A push button on a circuit breaker's front must turn a release lever deep inside the box. This part carries the push from one to the other. Distances run rearward from the cover's front face.

- Button: its plastic stem ends 1 mm in front of that face at rest, with a blind hole of 4.5 mm, 9 mm deep. It travels 8 mm and is pushed back out by a spring.
- Guide: a brass sleeve with a 6 mm bore, from 7 to 19 mm. At rest, the sleeve must also stop the spring from pushing the button out.
- Lever: at rest its face is about 104.5 mm back. It releases at about 110.6 mm. It is 14 mm wide and ends 6 mm below the push's line. At rest its face leans 10 degrees, with the lower end forward.
- Force: a finger, 150 N at most.
- Life: 10,000 operations in a dry cabinet.
- Yearly need: 2,000.

The push is straight and light, so a plain round rod will do. I turn it from free-cutting steel, grind the sliding length and zinc-plate it.

The tip stands at 104 mm, which leaves 0.5 mm before the lever, so the rod doesn't hold the lever off its rest. Pressed fully it reaches 112 mm, 1.4 mm past the release.

The rod is 5.9 mm thick in the 6 mm sleeve. The sleeve is only 12 mm long and the tip 85 mm beyond it, so 0.1 mm of play lets the tip stray by 0.1 / 12 x 85 = 0.7 mm. The lever is wide enough for that.

At the front, a knurled spigot 9 mm long is 0.06 mm larger than the button's hole and grips in it. A groove 20 mm behind the shoulder takes a clip, which meets the sleeve's rear end at rest. The groove leaves 5 mm diameter: 150 / 19.6 = 8 MPa of thrust. The lever's slanted face also pushes the tip sideways, with up to 150 x tan 10° = 26 N. At the groove, 85 mm from the tip, that bends the rod with 26 x 85 / 12.3 = 180 MPa. Together that is under half of the 400 MPa or so at which drawn free-cutting steel yields, so the rod holds.

CAD program (OpenSCAD, mm):

```openscad
// Close rod. Its z runs rearward from the button's spring seat, which lies 9 mm in front of the cover's front face.

$fn = 96;

BUTTON_TRAVEL = 8;
ROD_D = 6;
ROD_SPIGOT_D = 4.5;
ROD_SPIGOT_L = 9;
KNURL_RISE = 0.06;
ROD_PLAY = 0.1;  // 0.06 is left once the rod is plated and its sleeve pressed in
BUTTON_Y = -9;
SLEEVE_Y = 7;
BUTTON_STEM = SLEEVE_Y - BUTTON_Y - BUTTON_TRAVEL;
SLEEVE_L = 12;
ROD_GROOVE = [5, 0.75];
CLOSE = [111, 361];

// Round bar with both ends chamfered.
module bar(d, start, end, edge = 0.5) {
    rotate_extrude()
        polygon([
            [0, start],
            [d / 2 - edge, start],
            [d / 2, start + edge],
            [d / 2, end - edge],
            [d / 2 - edge, end],
            [0, end]
        ]);
}

module groove(d, start, width) {
    rotate_extrude()
        translate([d / 2, start])
            square([4, width]);
}

tip = CLOSE[0] - 7;

difference() {
    union() {
        bar(ROD_D - ROD_PLAY, BUTTON_STEM, tip - BUTTON_Y, 0.3);
        bar(ROD_SPIGOT_D + KNURL_RISE, BUTTON_STEM - ROD_SPIGOT_L, BUTTON_STEM + 1);  // a straight knurl, drawn at its mean size
    }
    groove(ROD_GROOVE[0], SLEEVE_Y + SLEEVE_L - BUTTON_Y, ROD_GROOVE[1]);
}
```
